Fingers and dirt must stay out of a small belt drive. Design its cover, to come off with one screw. Datum: the screw axis on the drive plate's front face.

The second pulley axis is 60 mm left and may move 0.8 further. Its pulley has radius 8; belt and other pulley stay within 6.8. The highest shaft end stands 11.8 above the face.

The plate is 28 mm high at the screw, 41 mm at the other axis, and ends square 14 mm right. Its pocket follows both axes at radius 12, 3.7 deep, and runs 1.6 further left. Two clamp bolts sit in it 49 left, 10.5 above and below the axis: their heads end 2.05 below the face, and their recesses widen the pocket there to 13.6 from the centreline. Two places are 8.5 deep: the right end, 15 wide, where bolt heads leave 4.7 free either side of the centreline; and a slot underneath, 16 × 5.5, centred 27.8 left and 9.25 down. A vertical 2 mm pin crosses that slot 22.5 left, 5.5 below the face. An M2.5 countersunk screw enters through the plate's right end, 4 below the face.

No load but handling. Mild cleaner. 300 a year.

One screw can hold the cover if the other side hooks. A lug on the lower side has a 2.1 mm notch that slides under the 2 mm pin. A second lug at the right end is tapped M2.5, and its screw draws the cover sideways onto the hook. Both lugs reach 8 mm into the plate. The end lug is 8 mm wide, to pass between the bolt heads.

Outside, the cover is an oval of 88 × 28 mm, as wide as the plate is at the screw, and 14 mm high with a 2.5 mm chamfer. The top is 1.5 mm thick, which leaves 0.7 mm over the shaft end. A skirt of radius 11.95 mm enters the pocket by 1.8 mm and locates the cover. It ends 0.25 mm above the clamp bolts' heads.

The room inside has a radius of 10.4 mm round the large pulley. Below and at the right it is narrower, so the walls there carry the lugs.

At 300 a year it is milled from 6061-T6: hollowed first, then turned over for the face. It is black anodised.

CAD program (OpenSCAD, mm):

```openscad
// Belt cover.

$fn = 96;

CENTRES = 60;  // motor shaft to lead screw
PLATE_T = 12;
PLATE_ARM = 28;
// the cover's lower lug hooks under a pin
LUG_X = -27;
LUG_L = 10;
LUG_H = 8;
LUG_CORNER = 0.8;
PIN_D = 2;
HOOK_X = LUG_X + LUG_L / 2 - 0.5;
HOOK_Z = 6.5;
HOOK_PLAY = 0.1;
// one screw in the plate's free end draws the cover onto its hook
END_LUG_W = 8;
LUG_SCREW_Z = 8;
COVER_H = 14;
COVER_CHAMFER = 2.5;
COVER_FLOOR = 1.5;
SKIRT_R = 11.95;
SKIRT_H = 1.8;
COVER_ROOM_R = 10.4;
LUG_INNER = 7.7;
END_LUG_INNER = 8.5;

notch = PIN_D + HOOK_PLAY;
eps = 0.01;

// The oval round both pulleys.
module oval(r) {
    hull()
        for (x = [-CENTRES, 0])
            translate([x, 0]) circle(r);
}

// The oval block with its top edge chamfered.
module shell() {
    r = PLATE_ARM / 2;
    hull()
        for (x = [-CENTRES, 0])
            translate([x, 0, 0]) {
                cylinder(h = COVER_H - COVER_CHAMFER, r = r);
                translate([0, 0, COVER_H - COVER_CHAMFER])
                    cylinder(h = COVER_CHAMFER, r1 = r, r2 = r - COVER_CHAMFER);
            }
}

// The room for the pulleys and the belt; its lower wall and its end are thickened to carry the lugs.
module cover_room() {
    right = END_LUG_INNER - COVER_ROOM_R;
    for (x = [right, -CENTRES])
        translate([x, 0]) circle(COVER_ROOM_R);
    translate([-CENTRES, -LUG_INNER])
        square([CENTRES + right, COVER_ROOM_R + LUG_INNER]);
}

module lug_outlines() {
    intersection() {
        translate([SKIRT_R, 0])
            square([SKIRT_R, END_LUG_W], center = true);
        oval(SKIRT_R);
    }
    translate([LUG_X, -(SKIRT_R + LUG_INNER) / 2])
        offset(r = LUG_CORNER) offset(delta = -LUG_CORNER)
            square([LUG_L, SKIRT_R - LUG_INNER], center = true);
}

difference() {
    union() {
        shell();
        translate([0, 0, -SKIRT_H])
            linear_extrude(SKIRT_H + eps) oval(SKIRT_R);
        translate([0, 0, -LUG_H])
            linear_extrude(LUG_H - SKIRT_H + eps) lug_outlines();
    }
    translate([0, 0, -LUG_H - eps])
        linear_extrude(LUG_H + COVER_H - COVER_FLOOR + eps) cover_room();
    translate([HOOK_X + notch / 2, -SKIRT_R, HOOK_Z - PLATE_T])
        cube([2 * notch, SKIRT_R, notch], center = true);
    translate([SKIRT_R / 2, 0, LUG_SCREW_Z - PLATE_T])
        rotate([0, 90, 0])
            cylinder(h = SKIRT_R / 2 + eps, d = 2.5);
}
```
